Inside a mixer's column, a horizontal plate holds the lower bearing of an upright drive shaft. We need the supports that carry this plate from the two side walls, one at each side and both the same piece.

Datum: the shaft's axis and the plate's top face. Each wall's inner face is 157 mm from the axis. The plate lies beneath the support and is 130 mm long fore and aft. It has two 10 mm holes at each side for M8 bolts, 40 mm before and behind the axis and 35 mm from the wall. The bolts come up from below with nuts on top.

Belts pull the bearing forward with 5.6 kN at worst, shared by both sides. The near support also takes an M5 earth screw, 84 mm behind the axis and 27 mm from the wall. Dry, some flour dust. 600 a year.

Each support takes 2.8 kN along the wall, or 1.4 kN at each bolt. A length of 50 × 50 × 5 mm S235 angle does this with no folding: one leg is welded flat to the wall, and the other lies on the plate. The standing leg points up, so the plate can be offered from below and slid about before the bolts are tightened.

The two 9 mm holes sit 35 mm from the wall, which leaves 30 mm from the standing leg to the bolt's centre for a spanner, and 15 mm to the free edge. The rail is 160 mm long, from 65 mm on one side of the axis to 95 mm on the other. The longer end carries the 5.5 mm earth hole, its centre 19 mm past the plate's end, so the screw's head has room underneath. Turned end for end, the same piece fits the far wall, where the earth hole stays unused. It is powder coated with the cabinet. The coat would insulate the earth screw, so on the near rail a 12 mm circle round its hole is masked, on the upper face of the lying leg.

The model, in CadQuery:

```python
"""Plate rail, as it lies at the near wall: x runs back from the shaft's axis, y in from the wall's inner face, z up from the plate's top face."""

import cadquery as cq

SHEET = 3
HALF = 160
INSIDE = HALF - SHEET
FRAME_EARTH = (84, 130)  # on the near rail, from the central shaft
RAIL = 50
RAIL_T = 5
RAIL_BOLTS = (80, 244)


def make_rail(x0, x1, *bores):
    rail = (
        cq.Workplane("YZ", origin=(x0, 0, 0))
        .polyline([(0, 0), (RAIL, 0), (RAIL, RAIL_T), (RAIL_T, RAIL_T), (RAIL_T, RAIL), (0, RAIL)])
        .close()
        .extrude(x1 - x0)
    )
    for x, y, d in bores:
        rail = rail.cut(cq.Workplane("XY").moveTo(x, INSIDE - y).circle(d / 2).extrude(RAIL_T))
    return rail


result = make_rail(-65, 95, (*FRAME_EARTH, 5.5), *[(side * RAIL_BOLTS[0] / 2, RAIL_BOLTS[1] / 2, 9) for side in (-1, 1)])
```
